A toy's small water tank is filled through a 10.8 mm hole in a cover 1.8 mm thick, and this piece closes it. Children open it at every filling, so it must come out by hand, push back without tools and never get lost. For that the cover has a second hole, 3 mm across, 18 mm from the filler's centre, with 4.2 mm of free depth beneath it. A raised ring, 12.4 mm inside and 0.5 mm high, surrounds the filler. As water is used up, air has to get in, or the flow to the mist disc stops. Plain water, room temperature, 100,000 a year.

Stopper, strap and anchor can be one piece if the material both seals and bends, so I mould it in TPE.

The stem is 11.1 mm across in the 10.8 mm hole, and this squeeze makes the seal. Below the cover a bead of 11.6 mm clicks under the edge. Above it, a shoulder 11.9 mm across lands on the cover inside the raised ring and stops the plug going deeper. The stem is hollow with a wall of about 1.6 mm, so it gives way as the bead passes.

The cap is 13.6 mm across and sits 4.8 mm above the cover, so fingers can get under its edge. That height also leaves room for an air hole of 0.8 mm in the side of the stem, 3.8 mm above the cover and out of any puddle on it. It will let out drops if the toy lies on its back.

A strap 5 mm wide and 1.4 mm thick arches to the anchor, whose 4.1 mm barb holds under the 3 mm hole.

CAD program (CadQuery, mm):

```python
"""Filler plug. A bead on the stem and a barb on the strap's anchor catch under the cover.

Drawn where it sits in the toy: x runs across, z is up, the filler's centre is at x = 0, y = 71, and the cover's top at z = 39.
"""

import cadquery as cq

COVER = [(33, 24.2, 47.5, 101), (36, 22.9, 48.5, 100.3), (39, 19.9, 50.5, 98.6)]  # z, half width, y from, y to
COVER_TOP = COVER[-1][0]
COVER_WALL = 1.8
FILLER_Y, FILLER_D, TETHER_Y, TETHER_WIDE = 71, 10.8, 53, 5
CAP_D, CAP_Z, CAP_THICK = 13.6, 43.8, 2
VENT_D, VENT_Z = 0.8, CAP_Z - 1  # lets air into the tank as the water goes


def turned(profile, y):
    """A profile of (radius, z) points, turned about the upright axis at y."""
    return cq.Workplane("XZ", origin=(0, y, 0)).polyline(profile).close().revolve(360, (0, 0, 0), (0, 1, 0))


def tether_line(lift=0.0):
    """The strap's arc from the cap to its anchor, as three (y, z) points; lift moves it outward."""
    return [(FILLER_Y - 8.5 + 0.6 * lift, CAP_Z + 0.7 + 0.8 * lift), (TETHER_Y + 3.6 - 0.3 * lift, CAP_Z + 2.4 + lift), (TETHER_Y - lift, COVER_TOP + 3)]


def vent_hole():
    start = FILLER_D / 2 - 1.6
    return cq.Workplane("YZ", origin=(-start, FILLER_Y, VENT_Z)).circle(VENT_D / 2).extrude(start - FILLER_D)


stem, under = FILLER_D / 2 + 0.15, COVER_TOP - COVER_WALL - 0.1
outer, inner = tether_line(0.7), tether_line(-0.7)

strap = (
    cq.Workplane("YZ")
    .moveTo(*outer[0])
    .threePointArc(outer[1], outer[2])
    .lineTo(TETHER_Y - 0.7, COVER_TOP + 1)
    .lineTo(TETHER_Y + 0.7, COVER_TOP + 1)
    .lineTo(*inner[2])
    .threePointArc(inner[1], inner[0])
    .lineTo(FILLER_Y - 9, CAP_Z)
    .lineTo(FILLER_Y - 5, CAP_Z)
    .lineTo(FILLER_Y - 5, CAP_Z + 1.3)
    .close()
    .extrude(TETHER_WIDE / 2, both=True)
)
cap = turned([(0, CAP_Z + CAP_THICK), (CAP_D / 2 - 0.5, CAP_Z + CAP_THICK), (CAP_D / 2, CAP_Z + CAP_THICK - 0.5), (CAP_D / 2, CAP_Z), (stem + 0.5, CAP_Z), (stem + 0.4, COVER_TOP),
              (stem, COVER_TOP), (stem, under), (stem + 0.25, under - 0.4), (stem - 0.6, under - 1.4), (stem - 1.5, under - 1.4), (stem - 1.7, CAP_Z), (0, CAP_Z)], FILLER_Y)
anchor = turned([(0, COVER_TOP + 2), (2.4, COVER_TOP + 2), (2.9, COVER_TOP + 1.4), (2.9, COVER_TOP), (1.6, COVER_TOP), (1.6, under), (2.05, under), (1, under - 1.6), (0, under - 1.6)], TETHER_Y)

result = strap.union(cap).union(anchor).cut(vent_hole())
```
